The pressure relief device on top of a transformer tank bolts down metal to metal on a steel seat, and a seal in the seat's groove has to keep nitrogen in and air out. The groove is 166 mm across its inner wall, 206 mm across its outer wall and 4.5 mm deep; the device closes it with a flat face. Inside, the pressure ranges from full vacuum, while the tank is filled, to 69 kPa, when the device opens. The gas carries ester vapour and reaches 90 °C, and winters go down to −15 °C. One per transformer makes 150 a year.

The metal faces set the squeeze, so the seal only has to be the right amount thicker than its groove. I make it 6 mm thick: closed to 4.5 mm, it is squeezed by 25% however hard the bolts are pulled.

Rubber changes shape but hardly changes volume, so the groove must have room to spare. The ring is 12 mm wide, a section of 72 mm² in a groove of 90 mm². Squeezed, it spreads to about 72/4.5 = 16 mm, and 4 mm stay free. A ring as wide as the groove would fill it before the metal met.

The bore is 166 mm, so the ring lies round the groove's inner wall. That centres it during assembly and backs it when vacuum pulls it inward. The outside is 190 mm.

Nitrile stands the ester and the 90 °C. A flat ring needs no mould: a steel-rule die cuts it from 6 mm sheet.

The part in OpenSCAD (millimetres):

```openscad
// Relief gasket.

$fn = 360;

SEAL_RING = [12, 6];
SEAL_LAND = 8;
RELIEF_D = 150;
eps = 0.01;

// A ring on z = 0.
module ring(bore, outside, high) {
    difference() {
        cylinder(d = outside, h = high);
        translate([0, 0, -eps])
            cylinder(d = bore, h = high + 2 * eps);
    }
}

bore = RELIEF_D;

ring(bore + 2 * SEAL_LAND, bore + 2 * (SEAL_LAND + SEAL_RING[0]), SEAL_RING[1]);
```
